- Backbone of each lane in a cart's lift frame, which rises and falls 60 mm.
- Heights are from the floor with the lift up; y is from the cart's middle.
- It is welded along the lane wall, face at y 1,278, lane 2,072 mm long.
- Two guide-roller hangers are welded to its other side, at y 1,198 and x ±850. Each roller sits at height 400 and takes 1.5 kN along the bar.
- Two lengthwise ties, 60 mm wide, pass beneath it at x ±710 with their tops at height 470.
- Bearing housings below reach 397 mm, and the bar comes down over them. The conveyor drive above leaves room up to 600.
- Skirts stand at x ±1,042.
- Constant damp; 24 needed a year.

Lane wall and hangers lie 80 mm apart, so a tube 80 mm wide gives both of them a flat face to weld to. I choose stock 80 x 60 x 4 mm tube in S235, sawn square. It needs no holes.

Its underside rests on the ties at 470 mm. With the lift down it is at 410 mm, still 13 mm above the bearing housings. A closed section suits the job, since the hangers reach down and pull on the bar off its axis. The stress is small: 1.5 kN x 100 mm is 150 N·m, or about 8 MPa.

At 2,020 mm the bar ends 26 mm short of the lane at each end, which leaves room for end caps inside the skirts. Both ends stay open until after hot-dip galvanising, so zinc runs through and coats the inside as well.

CAD program (build123d, mm):

```python
"""Lift bar, drawn about its own middle, which lies at y 1,238 and height 500 in the cart; x runs along it and z is up."""

from build123d import *

CROSS_TUBE = (80, 60, 4, 8)  # width, height, wall, corner
LIFT_BAR_HALF = 1010
WAYS = {"+x": (1, 0, 0), "-x": (-1, 0, 0), "+y": (0, 1, 0), "-y": (0, -1, 0), "+z": (0, 0, 1), "-z": (0, 0, -1)}
CUT = Mode.SUBTRACT


def across(axis, at):
    return {"x": Plane.YZ.offset(at), "y": Plane.XZ.offset(-at), "z": Plane.XY.offset(at)}[axis]


def rect(u0, u1, v0, v1, r=0):
    return [(u0, v0, r), (u1, v0, r), (u1, v1, r), (u0, v1, r)]


def slab(axis, start, end, outline, mode=Mode.ADD):
    with BuildSketch(across(axis, start)) as sketch:
        Polygon(*[corner[:2] for corner in outline], align=None)
        for u, v, *r in outline:
            if r and r[0]:
                fillet(sketch.vertices().sort_by_distance((u, v, 0))[0], r[0])
    extrude(sketch.sketch, end - start, dir=WAYS["+" + axis], mode=mode)


def box_section(axis, start, end, section):
    w, h, wall, r = section
    slab(axis, start, end, rect(-w / 2, w / 2, -h / 2, h / 2, r))
    slab(axis, start, end, rect(wall - w / 2, w / 2 - wall, wall - h / 2, h / 2 - wall, r - wall), CUT)


with BuildPart() as bar:
    box_section("x", -LIFT_BAR_HALF, LIFT_BAR_HALF, CROSS_TUBE)

result = bar.part
```
